Between an air cylinder's end block and its tube sits a part that seals both, lets air through and stops the piston. Take the block's flat seat as datum: outwards, the block has a 16 mm bore 6 mm deep with a 16.8 mm mouth, fed partly by a 2.5 mm drilling centred 4.5 mm down; inwards comes the tube, 25 mm inside and 26.4 mm outside, its bore tapered over the first 1.5 mm, and its end face clamps this part 1 mm above the seat. The piston's 24 mm rubber washer must stop 11.9 mm above the seat, while a nut 14.2 mm across and a shaft end project 8 mm beyond the washer. The piston presses with up to 774 N, and proof pressure is 1.05 MPa; 6,000 a year are required, using stock O-rings of 1.5 mm cord.

All of its features are round and share one axis, so it is turned from 6061 bar and anodised.

A flange 27.5 mm across and 1 mm thick lies between tube and block. The tube clamps it, and the air presses it onto the seat too. The stem is 15.95 mm across and centres it in the block. At 3.5 mm long it leaves nearly all of the cross drilling open. The 24.92 mm nose fits the tube's bore and holds the part square.

Both O-ring grooves are 2 mm wide and 1.2 mm deep from the bore they seal on. That squeezes the 1.5 mm cord by 20% and fills 74% of the groove. The nose groove starts 5 mm inside the tube, past its taper.

The piston lands on the ring-shaped end face. A recess 16 mm wide and 9.5 mm deep takes the nut and leaves 1.5 mm beyond the shaft's end. A 10 mm airway continues through the stem.

CAD program (CadQuery, mm):

```python
"""Spigot."""

import cadquery as cq

BORE = 25
OVERTRAVEL = 0.1  # at each end, so that the travel lies within +1/0 of the stroke
EDGE_BREAK = 0.3
CHAMBER_D = 16
STEM_D, STEM_L = CHAMBER_D - 0.05, 3.5  # a slip fit that centres the tube on the block
FLANGE_D, FLANGE_T = 27.5, 1  # the tube's end clamps it on the seat's floor, and the air presses it there too
SPIGOT_D, SPIGOT_L, SPIGOT_CHAMFER = BORE - 0.08, 12 - OVERTRAVEL, 0.5  # the tube's bore holds it square
RECESS_D, RECESS_DEPTH, AIRWAY_D = 16, 9.5, 10
GLAND_W, GLAND_DEPTH = 2, 1.2  # from the bore that it seals on: 20% squeeze, 74% fill
NOSE_GLAND_D, NOSE_GLAND_Z = BORE - 2 * GLAND_DEPTH, 6
STEM_GLAND_D, STEM_GLAND_Z = CHAMBER_D - 2 * GLAND_DEPTH, -2.6

# grooves for the gaskets
glands = (
    cq.Workplane("XZ")
    .pushPoints([(NOSE_GLAND_D / 2, NOSE_GLAND_Z), (STEM_GLAND_D / 2, STEM_GLAND_Z)])
    .rect(GLAND_DEPTH, GLAND_W, centered=False)
    .revolve(360, (0, 0, 0), (0, 1, 0))
)

spigot = (
    cq.Workplane("XZ")
    .polyline([(0, -STEM_L), (STEM_D / 2, -STEM_L), (STEM_D / 2, 0), (FLANGE_D / 2, 0), (FLANGE_D / 2, FLANGE_T),
               (SPIGOT_D / 2, FLANGE_T), (SPIGOT_D / 2, SPIGOT_L), (0, SPIGOT_L)])
    .close()
    .revolve(360, (0, 0, 0), (0, 1, 0))
    .cut(glands)
    .faces(">Z").workplane(origin=(0, 0, SPIGOT_L))
    .cboreHole(AIRWAY_D, RECESS_D, RECESS_DEPTH)
)
spigot = spigot.faces(">Z").edges(cq.selectors.RadiusNthSelector(-1)).chamfer(SPIGOT_CHAMFER)
spigot = spigot.faces(">Z").edges(cq.selectors.RadiusNthSelector(0)).chamfer(EDGE_BREAK)
spigot = spigot.faces("<Z").edges(cq.selectors.RadiusNthSelector(-1)).chamfer(EDGE_BREAK)

result = spigot
```
